- Joins magnet ring, shaft and propeller of a flooded thruster motor. Datum: the face on which the propeller sits; depths run toward the motor.
- Magnet ring: 36 mm outside, bore 33, bonded on, its end at depth 3.
- Shaft: 5 mm, ground, held against 40 N along its axis.
- Thrust bush: flange 11 mm across, face at depth 7.5; 0.2 mm of end play wanted.
- Stator: ends at depth 8.5.
- Propeller: a cup of 36.2 mm bore with an R1.2 inner corner, two M3 screws on an 18 mm circle, and two 4 mm vents on a 15 mm circle, square to the screws. Air must escape there and water reach the bush.
- 50 N thrust, 0.5 N m, 3,500 rpm, sea water. 800 a year.

Everything here must run true to one axis, so I turn the disc from 6061 bar and hard anodise it against sea water. The shaft's bore and the M3 threads are plugged meanwhile: a coat of 0.05 mm stands half proud of each wall, so it would narrow the bore by 0.05 mm and jam the screws. Shaft and screws then go in with jointing compound, which keeps the sea off the bare metal.

The rim is 36 mm across and 3 thick. Behind it a 32.9 mm spigot, 3 mm long, centres the magnet ring for bonding. Torque passes from ring to disc to propeller and never through the shaft. The shaft's bore is 4.97 mm, a press fit that only has to hold the 40 N of reverse thrust.

A 10 mm boss ends at depth 7.3, which leaves the 0.2 mm of play at the bush. The disc's underside, at depth 6, clears the stator by 2.5.

Two M3 threads run through the full 6 mm. The vents, drilled at radius 7.5, pass the boss by 0.5 mm. A 1 mm chamfer on the rim leads the propeller on and clears the round in its cup.

The model, in CadQuery:

```python
"""Rotor disc. z points from the motor to the propeller, which sits on the face at z = -9.5; the brief's depths run from there toward -z."""

import cadquery as cq

SPINDLE_TOP = -18
BUSH_FLANGE_T = 1
ROTOR_D = 36
ROTOR_BORE = 33
ROTOR_TOP = -9.5
ROTOR_RIM_T = 3
END_PLAY = 0.2  # at each bush
SHAFT_D = 5
PROP_SCREW_R = 9
ROTOR_CHAMFER = 1  # leads the propeller's cup on, and clears the round in its corner
ROTOR_VENT_D, ROTOR_VENT_R = 4, 7.5  # through disc and propeller: air leaves the rotor, and water reaches its thrust bush and the stator

ROTOR_BOSS_Z = SPINDLE_TOP + BUSH_FLANGE_T + END_PLAY
ROTOR_DISC = [(5, ROTOR_BOSS_Z), (5, ROTOR_TOP - 2 * ROTOR_RIM_T), (ROTOR_BORE / 2 - 0.55, ROTOR_TOP - 2 * ROTOR_RIM_T), (ROTOR_BORE / 2 - 0.05, ROTOR_TOP - 2 * ROTOR_RIM_T + 0.5),
              (ROTOR_BORE / 2 - 0.05, ROTOR_TOP - ROTOR_RIM_T), (ROTOR_D / 2, ROTOR_TOP - ROTOR_RIM_T), (ROTOR_D / 2, ROTOR_TOP - ROTOR_CHAMFER)]
ROTOR_DISC_BORE = SHAFT_D - 0.03

disc = (
    cq.Workplane("XZ")
    .polyline([(0, ROTOR_BOSS_Z), *ROTOR_DISC, (ROTOR_D / 2 - ROTOR_CHAMFER, ROTOR_TOP), (0, ROTOR_TOP)])
    .close()
    .revolve(360, (0, 0), (0, 1))
)
disc = (
    disc.faces("<Z").workplane(origin=(0, 0, 0))
    .cskHole(ROTOR_DISC_BORE, SHAFT_D + 0.8, 90)
)
disc = (
    disc.faces(">Z").workplane(origin=(0, 0, 0))
    .polarArray(PROP_SCREW_R, 0, 360, 2)
    .hole(3)
)
disc = (
    disc.faces(">Z").workplane(origin=(0, 0, 0))
    .polarArray(ROTOR_VENT_R, 90, 360, 2)
    .hole(ROTOR_VENT_D)
)

result = disc
```
